A rover's hull has a centre bay that holds battery and motors. Two cross walls support the deck over it. Measure from the bay's centre line and the floor's top face.

- Fits between walls 340 mm apart, and from the floor to a frame 201.5 mm above.
- The 3 mm floor has slots 30.2 × 3.2 mm at 50 mm either side.
- Carries up to 1,500 N down from the deck.
- Nuts 8.7 mm across hang 11.2 mm below the frame at 156 mm either side.
- An M8 screw passes at 144 mm to one side, 137 mm up. It pulls a motor along to set its chain, with some 200 N.
- Cable bundles up to 40 × 28 mm pass on both sides, centred 136 mm out and 29 mm up, and 126 mm out and 168 mm up.
- Battery leads, 40 mm wide in all, pass in the middle, 182 mm up.
- Cables must not chafe. 100 a year; both walls should be alike.

A flat plate does all of this, so I laser-cut it from 3 mm 5052-H32 and weld it in. Two 30 mm tabs drop into the floor's slots and place it without a jig.

The cable ways are 48 × 36 mm at the sides and 48 × 24 mm in the middle. Their 8 mm corners let a rubber edging follow round, and with 2 mm of rubber inside, the side ways still clear 44 × 32 mm. A window of 144 × 124 mm in the middle takes out 0.14 kg.

The narrowest level section, where window and lower ways overlap, keeps about 100 mm of metal. 1,500 N on 300 mm² is 5 MPa, so the sheet could lose that much.

Notches 14 mm wide and 14 mm deep clear the frame's nuts. The M8 screw has a 9 mm hole, 26 mm from the welded edge, where the sheet is stiff enough for a setting force. One wall turned half round serves as the other.

CAD program (CadQuery, mm):

```python
"""Bulkhead. Drawn flat: x = 0 is the bay's centre line, and y is the height z above the ground; the floor's top face is at y = 129."""

import cadquery as cq

TYRE_D = 450
AXLE_Z = TYRE_D / 2
BAY_X = 170
WALL_T = 4
SHELL_T = 3
FLOOR_Z, DECK_Z = 126, 341
COVER_T = 4
GASKET_T = 2.5
DECK_SCREW_X = 156
FRAME_DROP = COVER_T + GASKET_T
NUT_NOTCH = (14, 28, 3)  # round the frame's nuts: width, height (half of it lies above the top edge) and corner radius
TAB_L = 30
BULKHEAD_TAB_X = (-50, 50)
PANEL_T = 2  # the tray under the battery
MOTOR_PLATE = (96, 172, 5)
JACK_AT = (41, -21)
GEARBOX_X = BAY_X - MOTOR_PLATE[2]
FLOOR_TOP = FLOOR_Z + SHELL_T
BATTERY = (180, 300, 168)
MAT_T = 3
BATTERY_Z = FLOOR_TOP + PANEL_T + MAT_T
BATTERY_TOP = BATTERY_Z + BATTERY[2]
BATTERY_PLUG = (52, 40, 18)
LOW_WAY, LOW_WAY_AT = (48, 36), (136, 158)  # cable ways through the bulkheads: size, then x and z
SIDE_WAY_AT, HIGH_WAY, HIGH_WAY_Z = (126, 297), (48, 24), BATTERY_TOP + BATTERY_PLUG[2] / 2
BULKHEAD_WAYS = [(way * x, z) for x, z in (LOW_WAY_AT, SIDE_WAY_AT) for way in (-1, 1)]
CLEAR = {3: 3.4, 4: 4.5, 5: 5.5, 6: 6.6, 8: 9, 10: 11}

FRAME_UNDER_Z = DECK_Z - FRAME_DROP - WALL_T


def rounded_cutter(points, width, height, radius):
    """Blocks with rounded corners, centred on the points, that reach through the sheet."""
    return (
        cq.Workplane("XY", origin=(0, 0, -SHELL_T))
        .pushPoints(points)
        .rect(width, height)
        .extrude(2 * SHELL_T)
        .edges("|Z")
        .fillet(radius)
    )


jack_hole = (
    cq.Workplane("XY", origin=(0, 0, -SHELL_T))
    .moveTo(GEARBOX_X + JACK_AT[1], AXLE_Z + JACK_AT[0])
    .circle(CLEAR[8] / 2)
    .extrude(2 * SHELL_T)
)

bulkhead = (
    cq.Workplane("XY", origin=(0, FLOOR_TOP, 0))
    .box(2 * BAY_X, FRAME_UNDER_Z - FLOOR_TOP, SHELL_T, centered=(True, False, True))
    .pushPoints([(x, 0) for x in BULKHEAD_TAB_X])
    .box(TAB_L, 2 * SHELL_T, SHELL_T)
    .cut(rounded_cutter(BULKHEAD_WAYS, *LOW_WAY, 8))
    .cut(rounded_cutter([(0, HIGH_WAY_Z)], *HIGH_WAY, 8))
    .cut(jack_hole)
    .cut(rounded_cutter([(0, AXLE_Z - 8)], 144, 124, 20))
    .cut(rounded_cutter([(way * DECK_SCREW_X, FRAME_UNDER_Z) for way in (-1, 1)], *NUT_NOTCH))
)

result = bulkhead
```
